- Holds the inner rings of two ball bearings apart on a turning shaft.
- The rings are 15 mm in bore and 17.9 mm outside. Their facing sides are 12 mm apart, and this distance sets a spring washer's room, so it must hold within 0.03 mm.
- Shaft: 14.99 mm, with a 0.3 mm chamfer on its end. It is pushed in last, blind, and drawn out for service.
- Around the part is a fixed bore of 22 mm, which it must not touch in running.
- Clamping force is about 3,000 N along the axis.
- Damp air; speeds up to 4,000 rpm.
- 1,500 a year.

This is a plain sleeve with one complication: while the shaft is out, nothing holds it central. A sleeve of 17.6 mm could lie 2.2 mm off the axis in the 22 mm bore, and the shaft would strike its end.

So I add a collar of 21.6 mm diameter, 2 mm wide. It limits the offset to 0.2 mm. The chamfers on shaft and bore, with the bore's clearance, catch about 0.65 mm. In running, the shaft holds the collar clear of the fixed bore.

The outside of 17.6 mm stays within the inner rings, so the ends never touch the bearings' shields. The bore is 15.1 mm, loose on the shaft. Within its chamfers each end has about 50 mm² of contact, or 60 N/mm² under the clamp.

I turn it from 303 stainless, which cuts well and doesn't need a coating that would upset the length. The parted end is faced to 12 mm.

The part in FreeCAD (millimetres):

```python
"""Spacer."""

import FreeCAD as App
import Part
from FreeCAD import Vector

EDGE = 0.3  # broken edges and lead-ins
BEARING_BORE = 15
BEARING_W = 5
LOWER_BEARING_Z, UPPER_BEARING_Z = 3, 20
STEP_R = 11
SPACER_D, SPACER_BORE = 17.6, BEARING_BORE + 0.1
SPACER_Z = LOWER_BEARING_Z + BEARING_W
COLLAR_D, COLLAR_Z, COLLAR_W = 2 * STEP_R - 0.4, 13, 2  # keeps the spacer within 0.2 of the axis while the shaft is out

bore_r, collar_r = SPACER_BORE / 2, COLLAR_D / 2
section = [
    (bore_r + EDGE, SPACER_Z),
    (SPACER_D / 2, SPACER_Z),
    (SPACER_D / 2, COLLAR_Z),
    (collar_r - EDGE, COLLAR_Z),
    (collar_r, COLLAR_Z + EDGE),
    (collar_r, COLLAR_Z + COLLAR_W - EDGE),
    (collar_r - EDGE, COLLAR_Z + COLLAR_W),
    (SPACER_D / 2, COLLAR_Z + COLLAR_W),
    (SPACER_D / 2, UPPER_BEARING_Z),
    (bore_r + EDGE, UPPER_BEARING_Z),
    (bore_r, UPPER_BEARING_Z - EDGE),
    (bore_r, SPACER_Z + EDGE),
]
points = [Vector(r, 0, z) for r, z in section]
face = Part.Face(Part.makePolygon(points + points[:1]))
spacer = face.revolve(Vector(0, 0, 0), Vector(0, 0, 1), 360)

result = spacer
Part.show(result)
```
